A fibre-guided underwater vehicle pays out its optical fibre from the tail. This tube leads the fibre out past the propellers.

- It mounts on the end of a hub 40 mm in diameter, in an M16 × 1.5 thread 35 mm deep on the vehicle's axis.
- The propellers end 14 mm ahead of the hub's end face. The fibre must leave at least 150 mm behind them.
- The fibre is 0.75 mm thick. At the outlet it joins a 5 mm lead, held in a rubber sleeve 8.4 mm in outside diameter and 15 mm long.
- The crew takes the tube off by hand to thread each new fibre.
- Sideways pull on the lead: 20 N at the tip.
- No edge may nick the fibre. Sea water.
- Needed: 20 a year.

Black acetal rod suits this: it is slippery to the fibre, doesn't corrode and turns cleanly. The tube stands 186 mm out from the hub, so the fibre leaves 200 mm behind the propellers.

The body is 36 mm in diameter for the first 24 mm, which gives a hand something to grip, then tapers to 14 mm at the tip. The stud is M16 × 1.5 and 35 mm long, with a 13.8 mm undercut at the shoulder.

A single bore 221 mm long would be awkward to drill, so I drill from both ends. An 11 mm bore runs 130 mm in from the stud, and an 8 mm bore meets it from the tip. Left square, the 1.5 mm step between them and the 11 mm bore's mouth at the stud would be two sharp edges in the fibre's way, where the brief allows none. So the step is a 60° cone, 2.6 mm long, cut by an 11 mm drill ground to that point, and the mouth at the stud is countersunk to 12 mm. Whether the step can still nick the fibre has to be tested. The smaller bore squeezes the 8.4 mm sleeve, and its mouth is countersunk. The undercut is the weak place, with 1.4 mm of wall: 20 N × 187 mm gives 24 MPa, against about 65 for acetal.

CAD program (build123d, mm):

```python
"""Outlet tube."""

from functools import cache
from typing import NamedTuple
from build123d import *

HULL_D = 240
HUB_END = 1426
OUTLET_END = 1612
OUTLET_D = 36
OUTLET_TIP = 14
OUTLET_THREAD = 16
OUTLET_STUD = 35


def facing(at, way, x_way=None):
    """A place at a point, with its z along way."""
    return Plane(at, x_dir=x_way, z_dir=way).location


def on_face(points, z, up=1):
    return [facing((x, y, z), (0, 0, up), (1, 0, 0)) for x, y in points]


class Holes(NamedTuple):
    """A pattern of like holes; each place's z points out of the work."""
    places: list
    d: float
    depth: float
    through: bool = True
    thread: float = 0  # tapped length
    pitch: float = 0
    sink: float = 0  # diameter of a 90 degree countersink
    fit: bool = False  # reamed or bored, H7
    flat: bool = False  # flat floor


UP = (Align.CENTER, Align.CENTER, Align.MIN)


def drill(*patterns):
    for holes in patterns:
        r, over = holes.d / 2, 0.2
        mouth = [(holes.sink / 2, over), (holes.sink / 2, 0), (r, r - holes.sink / 2)] if holes.sink else [(r, over)]
        if holes.thread and not holes.through:
            floor = [(r, -holes.thread), (r - holes.pitch / 2, -holes.thread), (r - holes.pitch / 2, -holes.depth)]
        else:
            floor = [(r, -holes.depth)]
        cutter = Solid.revolve(Face(Plane.XZ * Wire.make_polygon([(0, over), *mouth, *floor, (0, -holes.depth)])), 360, Axis.Z)
        with Locations(*holes.places):
            add(cutter, rotation=(0, 0, 37), mode=Mode.SUBTRACT)


def lathe_section(outside, inside=(), start=0, grooves=(), lead=0.5):
    """Half section on XZ. outside, inside: steps (diameter, end) from start, a cone with its last diameter as a third; grooves: (root diameter, middle, width).

    Square edges get a lead-in.
    """
    def corners(steps):
        ends = [p for (d, end, *cone), begin in zip(steps, [start, *(step[1] for step in steps)]) for p in (Vector(d / 2, begin), Vector((cone or [d])[0] / 2, end))]
        return [p for p, before in zip(ends, [None, *ends]) if p != before]
    ring = corners(outside) + corners(inside or [(0, outside[-1][1])])[::-1]
    points = []
    for before, here, after in zip(ring[-1:] + ring, ring, ring[1:] + ring[:1]):
        a, b = before - here, after - here
        broken = lead and here.X and a.cross(b).Z < 0 and abs(a.dot(b)) < 1e-6 and min(a.length, b.length) >= 2.4 * lead
        points += [here + a.normalized() * lead, here + b.normalized() * lead] if broken else [here]
    with BuildSketch(Plane.XZ) as section:
        Polygon(*points, align=None)
        for root, middle, width in grooves:
            with Locations((root / 2, middle)):
                Rectangle(HULL_D, width, align=(Align.MIN, Align.CENTER), mode=Mode.SUBTRACT)
    return section.sketch


OUTLET_L, OUTLET_BORES, OUTLET_STEP = OUTLET_END - HUB_END, (11, 8), 95


@cache
def make_outlet_tube():
    with BuildPart() as tube:
        revolve(lathe_section([(OUTLET_THREAD, 0), (OUTLET_D, 24)], start=-OUTLET_STUD, grooves=[(13.8, -1.5, 3)], lead=0), Axis.Z)
        with Locations((0, 0, 24)):
            Cone(OUTLET_D / 2, OUTLET_TIP / 2, OUTLET_L - 24, align=UP)
        drill(Holes(on_face([(0, 0)], -OUTLET_STUD, -1), OUTLET_BORES[0], OUTLET_STUD + OUTLET_STEP, sink=OUTLET_BORES[0] + 1), Holes(on_face([(0, 0)], OUTLET_L), OUTLET_BORES[1], OUTLET_L, sink=OUTLET_BORES[1] + 0.6))
        with Locations((0, 0, OUTLET_STEP)):  # the larger drill's 60 degree point, so that no square step meets the fibre
            Cone(OUTLET_BORES[0] / 2, 0, OUTLET_BORES[0] / 2 * 3**0.5, align=UP, mode=Mode.SUBTRACT)
    return tube.part


result = make_outlet_tube()
```
